- Fixed axle of the belt idler at the top of a wall printer's mast.
- Datum: the outer face of the fork's first cheek.
- The fork is 41.275 mm wide outside, with cheeks 6.35 mm thick. Its two holes in line are reamed 7.98 mm.
- Two bearings with 8 mm bores sit between the cheeks, their middles 9.5 mm either side of the fork's centre.
- The pin goes in from one side and must not work out. It is held at the far side by a standard 6 mm E-clip, 0.7 mm thick.
- Load: 800 N across the pin, both belt runs at 400 N.
- It does not turn. Indoors, serviced rarely.
- 300 needed yearly.

Each bearing puts 400 N on the pin, 8 mm from the middle of its cheek. That is 3.2 N m, or 64 MPa in an 8 mm shank, which 303 stainless carries easily. The bearing bore sets the diameter, and the 7.98 mm fork holes grip it so that it does not turn.

A head 12 mm across and 3 mm thick stops the pin at the first cheek. The groove for the clip is 6 mm in diameter and 0.8 mm wide. It starts 41.8 mm from the head, 0.5 mm beyond the fork, so the clip goes on without force. Another 2.7 mm of shank backs the groove, and a 0.5 mm chamfer leads the pin through the holes.

Head, shank and groove share one axis, so the pin is turned from bar and parted off.

The model, in OpenSCAD:

```openscad
// Idler pin.

$fn = 96;

LEAD_IN = 0.5;
FORK_W = 41.275;
PIN_D = 8;
PIN_HEAD = [12, 3];
CLIP_GROOVE = [6, 0.8];
PIN_GRIP = FORK_W + 0.5;
PIN_L = PIN_GRIP + 3.5;

groove = CLIP_GROOVE[0];
width = CLIP_GROOVE[1];

// Head and shank in one outline of (radius, z), revolved about z.
rotate_extrude()
    polygon([
        [0, -PIN_HEAD[1]],
        [PIN_HEAD[0] / 2, -PIN_HEAD[1]],
        [PIN_HEAD[0] / 2, 0],
        [PIN_D / 2, 0],
        [PIN_D / 2, PIN_GRIP],
        [groove / 2, PIN_GRIP],
        [groove / 2, PIN_GRIP + width],
        [PIN_D / 2, PIN_GRIP + width],
        [PIN_D / 2, PIN_L - LEAD_IN],
        [PIN_D / 2 - LEAD_IN, PIN_L],
        [0, PIN_L]
    ]);
```
